- Carries the three wrist motors of a robot arm on the rear of the arm housing, and sets the centres of two gear pairs.
- Datum: the forearm's axis on the housing's rear face; x across, z up.
- Housing: outline 220 × 132 with well-rounded corners; M6 threads at (±58, ±50); two 6 mm dowels at (±72, 50), standing 8 proud.
- Motors, from behind, at x = −67.5, 0 and 67.5: each has a 50 pilot, 3 high, and M4 screws on a 70 circle at 45°. The middle one sits on a spacer with the same pilot.
- A gearhead in front at x = −67.5 has the same pilot and M4 threads of its own.
- The rear cover has M4 screws at (±34, ±54).
- Gear centres: 67.5 to the forearm's axis. Backlash at the 54 radius wheel should stay near 2.5 arcminutes.
- The gearhead's pinion pushes sideways with up to 2.8 kN.
- 40 a year.

Gear centres decide this part. An error of 0.1 in the centre distance adds 0.1 · 2 · tan 20° = 0.073 of play, which is 4.6 arcminutes at radius 54. So all three pilots and both dowel holes are milled in one set-up. The dowel holes are finish-reamed together with the housing's, and the dowels, not the screws, keep the plate in place. Before the reaming, an arbor through the middle pilot and the housing's bore for the forearm's bearings must centre the plate: the 6.6 screw holes alone let it lie 0.3 off, which is 14 arcminutes.

The blank is laser cut from 10 mm 6061-T6, 220 × 132 with corners of radius 42 to follow the housing. At x = −67.5 motor and gearhead enter the same 50 hole from both sides; their 3 mm pilots leave 4 between them. The holes there are plain, as the screws run on into the gearhead. The other two motors and the cover screw into M4 threads in the plate itself.

Four M6 at about 9 kN hold 4 · 9 · 0.15 = 5.4 kN by friction, about twice the pinion's push. But the push acts at the wheel's radius, and also turns the plate with 2.8 · 54 · cos 20° = 142 N m. The screws lie 76.6 from the axis, so each takes at most 2.8 / 4 + 142 / (4 · 76.6) = 1.16 kN of the 1.35 that it holds. That is a margin of 1.2, with the dowels behind it. Between neighbouring pilots 17.5 of metal remains.

The part in FreeCAD (millimetres):

```python
"""Motor plate. z = 0 is its rear face, where the motors sit, and z = 10 lies on the housing's rear face; y points down."""

import math
import FreeCAD as App
import Part
from FreeCAD import Vector


def ring(d, count, start=0):
    """Spots evenly spaced on a bolt circle."""
    return [(d / 2 * math.cos(a), d / 2 * math.sin(a)) for a in (math.radians(start + 360 * k / count) for k in range(count))]


def corners(x, y):
    return [(x, y), (-x, y), (-x, -y), (x, -y)]


Z = Vector(0, 0, 1)
CLEAR = {2: 2.4, 2.5: 2.9, 3: 3.4, 4: 4.5, 5: 5.5, 6: 6.6, 8: 9, 10: 11, 12: 13.5, 16: 17.5, 20: 22, 24: 26}
LEAD = 0.5  # lead-in chamfer
SMALL = dict(pilot=50, circle=70, bolt=4)
GEARS_4 = dict(module=1.5, pinion=18, wheel=72)
SIDE_MOTOR = GEARS_4["module"] * (GEARS_4["pinion"] + GEARS_4["wheel"]) / 2
MOTOR_PLATE = 10
HOUSING_SCREWS = corners(58, 50)
COVER_SCREWS = corners(34, 54)
HOUSING_DOWELS = [(72, -50), (-72, -50)]  # they place the motor plate, and with it both pinions and the middle motor


def turned(*outline):
    """Revolves an outline of (diameter, z) about the z axis."""
    points = [Vector(d / 2, 0, z) for d, z in outline]
    half = Part.Face(Part.makePolygon(points + points[:1]))
    return half.revolve(Vector(0, 0, 0), Z, 360)


def slab(width, height, thick, radius):
    """A rectangle with rounded corners, centred on the origin, extruded along z."""
    box = Part.makeBox(width, height, thick, Vector(-width / 2, -height / 2, 0))
    return box.makeFillet(radius, [e for e in box.Edges if e.BoundBox.ZLength > thick / 2])


def holes(spots, d, middle=0):
    """Drills through the plate, at spots around a middle on the x axis."""
    return [Part.makeCylinder(d / 2, MOTOR_PLATE, Vector(middle + x, y, 0)) for x, y in spots]


pilot = turned((0, -0.5), (SMALL["pilot"], -0.5), (SMALL["pilot"], MOTOR_PLATE - LEAD),
               (SMALL["pilot"] + 2 * LEAD + 0.2, MOTOR_PLATE + 0.1), (0, MOTOR_PLATE + 0.1))

cuts = [pilot.translated(Vector(x, 0, 0)) for x in (-SIDE_MOTOR, SIDE_MOTOR, 0)]
for x, d in ((-SIDE_MOTOR, CLEAR[SMALL["bolt"]]), (SIDE_MOTOR, SMALL["bolt"]), (0, SMALL["bolt"])):
    cuts += holes(ring(SMALL["circle"], 4, 45), d, x)
cuts += holes(HOUSING_SCREWS, CLEAR[6])
cuts += holes(HOUSING_DOWELS, 6)
cuts += holes(COVER_SCREWS, 4)

plate = slab(220, 132, MOTOR_PLATE, 42).cut(cuts)

result = plate
Part.show(result)
```
